Two battery cells stand end to end in a boat's pontoon. They must not lift out if the boat rolls over. Datum: the middle of the cells' top face, x along the pair.

- Each cell is 142 × 67 and weighs 3.4 kg. Upside down, the pair presses up with 67 N.
- Terminals 16 in diameter and 7 high stand at x -113, -29, 29 and 113, y 0. Links and fuses sit on them.
- Foam under the cells needs squeezing as this part is screwed down.
- Support lugs level with the cells' tops take four 4.2 mm screws at x ±154, y ±24.
- An M12 leak probe hangs down past the cells' end at x 178, y 0.
- A cover 67 wide and 32 high stands on top, held by the same four screws.
- Damp air, 12.8 V system.
- 200 a year.

This part surrounds live terminals, so it must insulate. A metal strap would need sleeves at four places. I laser-cut it flat from 4 mm ASA sheet, which needs no tool.

At 4 mm thick it leaves the terminals 3 mm proud, so links sit on the terminals and not on the plastic. The four terminal holes are 20 mm, 2 mm clear all round. It is as wide as the cells, 67 mm.

The weakest section is at a terminal hole, where 47 mm of width remains. With 67 N spread over 308 mm between screws, bending is about 67 × 308 / 8 = 2,580 N mm. Over 125 mm³ that is 21 MPa, about half of what ASA bears. The squeezed foam adds its own push, and so thin a strip would bow, so the cover screwed down on top has to stiffen it.

One end runs on to x 190, with a 12.2 mm hole that holds the leak probe. The other stops at x -164, just past its screws.

Such cells have a pressure vent in the middle of their tops. With terminal holes alone, the strap would lie flat over both vents, and could keep a failing cell from letting off its gas. So it has a 20 mm hole over each, at x ±71, y 0, to be made wider if the cell's drawing shows a larger vent. The gas leaves the cover by the notch for the leads. At 20 mm, 47 mm of width remains there too, so the bending sum stands.

CAD program (FreeCAD, mm):

```python
"""Cell strap."""

import FreeCAD as App
import Part
from FreeCAD import Vector

M4_FREE = 4.5
CELL_L = 142
CELL_W = 67
CELL_POLES = 84
CELL_VENT_HOLE = 20  # over the pressure vent in the middle of each cell's top
POLE_D = 16
PACK_SCREW_X = 154
PACK_SCREW_Y = 24
CELL_STRAP_T = 4
LEAK_X = 178
SOCKET_HOLE = 12.2
SIDES = (-1, 1)  # port, starboard
PACK_SCREWS = [(end * PACK_SCREW_X, s * PACK_SCREW_Y) for end in (-1, 1) for s in SIDES]
POLES = [cell * CELL_L / 2 + pole * CELL_POLES / 2 for cell in (-1, 1) for pole in (-1, 1)]

strap = Part.makeBox(PACK_SCREW_X + LEAK_X + 22, CELL_W, CELL_STRAP_T, Vector(-PACK_SCREW_X - 10, -CELL_W / 2, 0))
strap = strap.makeFillet(6, [e for e in strap.Edges if e.BoundBox.ZLength > CELL_STRAP_T / 2])

holes = [Part.makeCylinder(SOCKET_HOLE / 2, CELL_STRAP_T + 2, Vector(LEAK_X, 0, -1))]
holes += [Part.makeCylinder(POLE_D / 2 + 2, CELL_STRAP_T + 2, Vector(x, 0, -1)) for x in POLES]
holes += [Part.makeCylinder(CELL_VENT_HOLE / 2, CELL_STRAP_T + 2, Vector(end * CELL_L / 2, 0, -1)) for end in (-1, 1)]
holes += [Part.makeCylinder(M4_FREE / 2, CELL_STRAP_T + 2, Vector(x, y, -1)) for x, y in PACK_SCREWS]
strap = strap.cut(holes)

result = strap
Part.show(result)
```
